A 12 V starter battery stands on a robot's deck and must not jump out on rough ground. It is 181 long, 77 wide and 167 high, with a 2 mm chamfer round its top, and weighs 6.3 kg. A frame round its foot already stops it from sliding; your part holds it down from the top.

Two long M8 screws go down into the deck on the battery's long centre line, 106 either side of its middle. The terminals stand on the top face, 70 either side of the middle and 26 behind the centre line. Each is 12 across, and must stay clear. Count on bumps of 5 g. There is some battery vapour and damp, and the part comes off whenever the battery is changed. Quantity: 40 a year.

At 5 g the battery pulls up with 6.3 x 9.81 x 5 = 309 N, or 155 N a screw. A flat bar across the top is enough: 232 x 22 in 5 mm S235, laser-cut with two 9 mm holes, and zinc-plated.

The bar rests on the battery and bends over the edge of its flat top, 17.5 mm inside each screw. That makes 155 x 17.5 / (22 x 5² / 6) = 30 MPa. Careless tightening is the greater danger: about 1.2 kN in a screw would make the bar yield, so the screws are only nipped up, with 1 N m, which gives about 0.6 kN. Screws as slack as that would shake loose on rough ground, so they are set with medium thread locker, put on afresh at each change of battery.

The width of 22 comes from the terminals. They begin 20 behind the centre line and the bar ends at 11, which leaves 9 mm of air. The corners are rounded to 5 for the hand that lifts it off.

The part in OpenSCAD (millimetres):

```openscad
// Battery clamp.

$fn = 96;

eps = 0.01;

clear_8 = 9;
foot_t = 5;
clamp_screw = 106;

clamp_x = clamp_screw + 10;
clamp_y = 11;
corner_r = 5;

// A block centred in x and y, with its upright edges rounded.
module block(size, r) {
    linear_extrude(size.z)
        offset(r)
            square([size.x - 2 * r, size.y - 2 * r], center = true);
}

difference() {
    block([2 * clamp_x, 2 * clamp_y, foot_t], corner_r);

    for (x = [-clamp_screw, clamp_screw])
        translate([x, 0, -eps])
            cylinder(d = clear_8, h = foot_t + 2 * eps);
}
```
